Design the flat running plate under a skid that carries one front corner of a towed seabed plough. Measured from the skid's pivot pin, which is 260 mm above the ground, the plate runs from the tail 1140 mm behind to a butt joint 930 mm ahead, where an upturned nose 800 mm wide begins; its first 170 mm are still flat. On top of it stand two lengthwise lugs with inner faces 300 mm apart, each 19 mm thick, and a 50 mm wide rail along each outer edge, 800 mm over both. The skid bears up to 80 kN and slides for kilometres over sand and stones; soft ground should see no more than 60 kPa. Yearly need: four.

Sliding wear decides the material: wear steel of 450 HB, which still welds to lugs and rails with preheat.

The plate is a rectangle of 2070 by 800 mm. On that area 80 kN makes 48 kPa on average. But the pin stands 105 mm ahead of the plate's middle, so the plate alone would press 63 kPa at its front edge, over the 60 that soft ground allows. The flat start of the nose makes the footing 2240 mm long, with 44.6 kPa on average and its middle 20 mm behind the pin. Drag of 0.4 of the load, 260 mm below the pin, shifts the load another 104 mm forward. The front edge then bears 44.6 × (1 + 6 × 124 / 2240), about 59 kPa, just under the limit.

Thickness is 9.5 mm. The widest unsupported strip is the 300 mm between the lugs. Built in at both edges under 59 kPa, it bears 0.059 × 300² / 12 over 9.53² / 6, about 29 MPa. That leaves a large reserve for metal worn away. A single stone is the harder case. If one that touches over 60 mm takes the whole 80 kN midway between the lugs, it bends the new plate to about 1040 MPa, against a yield near 1200. With 1 mm worn away the same stone makes about 1300 MPa and leaves a dent, so the plate is checked between jobs for dents, and for cracks along the lugs.

It is laser-cut with square corners and no holes, so nothing on the running face can catch or start a tear, once the butt weld to the nose is ground flush underneath. The upturned nose is a separate plate, which keeps this one flat.

The model, in build123d:

```python
"""Skid sole. x runs forward and y to the left from the tail's right corner, and z = 0 is the middle of the thickness.
The pivot pin's axis is at x = 1140, z = 255. SKID_TAIL and SKID_SEAM count from a datum 2570 behind the pin."""

import math
from build123d import *

def polar(centre, radius, angle):
    return centre[0] + radius * math.cos(math.radians(angle)), centre[1] + radius * math.sin(math.radians(angle))


def bearing(a, b):
    return math.degrees(math.atan2(b[1] - a[1], b[0] - a[0]))


def tangent(a, b):
    """Both ends of the straight edge from one corner of an outline to the next."""
    ra, rb = (*a, 0)[2], (*b, 0)[2]
    normal = bearing(a, b) + math.degrees(math.asin((ra - rb) / math.dist(a[:2], b[:2]))) - 90
    return polar(a, ra, normal), polar(b, rb, normal)


def rectangle(u0, v0, u1, v1, radius=0):
    return [(u0 + radius, v0 + radius, radius), (u1 - radius, v0 + radius, radius), (u1 - radius, v1 - radius, radius), (u0 + radius, v1 - radius, radius)]


T10 = 9.53
SKID_WIDTH = 800
SKID_TAIL = 1430
SKID_SEAM = 3500
SKID_SOLE = rectangle(SKID_TAIL, -SKID_WIDTH / 2, SKID_SEAM, SKID_WIDTH / 2)


def local(point, corners):
    return point[0] - corners[0][0], point[1] - corners[0][1]


def outline(corners, holes=()):
    """The face of a plate, with round holes (u, v, diameter)."""
    edges = [[local(p, corners) for p in tangent(a, b)] for a, b in zip(corners, [*corners[1:], corners[0]])]
    with BuildSketch() as sketch:
        with BuildLine():
            for (start, end), (onward, _) in zip(edges, [*edges[1:], edges[0]]):
                Line(start, end)
                if math.dist(end, onward) > 0.001:
                    TangentArc(end, onward, tangent=polar((0, 0), 1, bearing(start, end)))
        make_face()
        for hole in holes:
            with Locations(local(hole, corners)):
                Circle(hole[2] / 2, mode=Mode.SUBTRACT)
    return sketch.sketch


with BuildPart() as part:
    extrude(outline(SKID_SOLE), T10 / 2, both=True)

result = part.part
```
